Each head of a soldering robot needs a cover that keeps fingers and flux out of its drives. Datum: middle of the head, front face of its backplate, top of its floor; x right, y back, z up.

- Backplate: 117.6 mm wide, 10 thick. M4 threads in its edges at y 5: right side z 87, 170, 250; left side z 24, 87, 136.
- Floor: 116 wide, 10 thick, reaching to y −98, with front corners cut 11 mm at 45 degrees.
- Drives reach z 312. Leads rise behind the backplate to z 300, 46 mm back.
- A beam and cable chain pass behind y 15, up to z 235.
- A wire feeder is fixed to a pad on the backplate's left edge, z 156 to 242, standing 1.7 mm out.
- A separate lid is welded into the top.
- The cover must come off with the feeder in place.
- 200 a year.

A large thin shell at this number is folded sheet. I use 1.2 mm DC01 steel, laser-cut and folded four times into a front, two 45-degree corners and two sides. It is powder coated after the lid is welded in. The inside width matches the backplate's 117.6 mm, so the sides lie against its edges and six M4 screws hold them. The corners follow those of the floor.

The cover runs from z −8 to 318, over the floor's edge and the drives. Below z 244 the sides end at y 11, just behind the backplate, clear of the beam and chain. Above that they run on to y 106 as a hood over the leads.

The left side has a further cut-out round the feeder's pad, open to the rear. That settles how the cover comes off: 13 mm forward, which brings the lower rear edge 2 mm in front of the pad, and then straight up. The feeder stays where it is.

CAD program (OpenSCAD, mm):

```openscad
// Head cover. Here the backplate's front face is at y 56, so y is 56 more than in the brief; x and z are the same.

$fn = 96;
eps = 0.1;

CLEAR_4 = 4.5;  // clearance hole for M4
COVER_W = 120;
COVER_T = 1.2;
COVER_FRONT = -44;
COVER_CHAMFER = 12;
COVER_ZS = [-8, 318];
HOOD_Y = 162;
HOOD_Z = 244;
BACK_Y = 56;
BACK_T = 10;
BACK_REAR = BACK_Y + BACK_T;
COVER_SCREWS_RIGHT = [87, 170, 250];  // z
COVER_SCREWS_LEFT = [24, 87, 136];
PAD_ZS = [162, 236];
PAD_RAMP = 6;

module rounded(r) {
    offset(r = r) offset(delta = -r) children();
}

// A block along x with rounded corners in its y-z section.
module prism_x(ys, zs, radius, xs) {
    translate([xs[0], 0, 0])
        rotate([90, 0, 90])
            linear_extrude(xs[1] - xs[0])
                rounded(radius)
                    translate([ys[0], zs[0]])
                        square([ys[1] - ys[0], zs[1] - zs[0]]);
}

// The outside of the bent sheet, closed behind the hood's rear edge.
module cover_outline() {
    rounded(2 * COVER_T)
        polygon([
            [-COVER_W / 2, HOOD_Y + 10],
            [-COVER_W / 2, COVER_FRONT + COVER_CHAMFER],
            [COVER_CHAMFER - COVER_W / 2, COVER_FRONT],
            [COVER_W / 2 - COVER_CHAMFER, COVER_FRONT],
            [COVER_W / 2, COVER_FRONT + COVER_CHAMFER],
            [COVER_W / 2, HOOD_Y + 10]
        ]);
}

// Sheet bent at an inside radius of one thickness.
module head_cover_section() {
    difference() {
        cover_outline();
        offset(delta = -COVER_T) cover_outline();
        translate([-COVER_W, HOOD_Y]) square([2 * COVER_W, 20]);
    }
}

// Screw holes through the right wall.
module screw_holes(zs) {
    for (z = zs)
        translate([COVER_W / 2 - COVER_T - eps, BACK_Y + BACK_T / 2, z])
            rotate([0, 90, 0])
                cylinder(d = CLEAR_4, h = COVER_T + 2 * eps);
}

module head_cover() {
    difference() {
        translate([0, 0, COVER_ZS[0]])
            linear_extrude(COVER_ZS[1] - COVER_ZS[0])
                head_cover_section();
        prism_x([BACK_REAR + 1, HOOD_Y + 10], [COVER_ZS[0] - 10, HOOD_Z], 3, [-COVER_W, COVER_W]);
        prism_x([BACK_Y - 1, HOOD_Y], [PAD_ZS[0] - PAD_RAMP - 2, HOOD_Z], 3, [-COVER_W, 0]);  // round the feeder's pad
        screw_holes(COVER_SCREWS_RIGHT);
        mirror([1, 0, 0]) screw_holes(COVER_SCREWS_LEFT);
    }
}

head_cover();
```
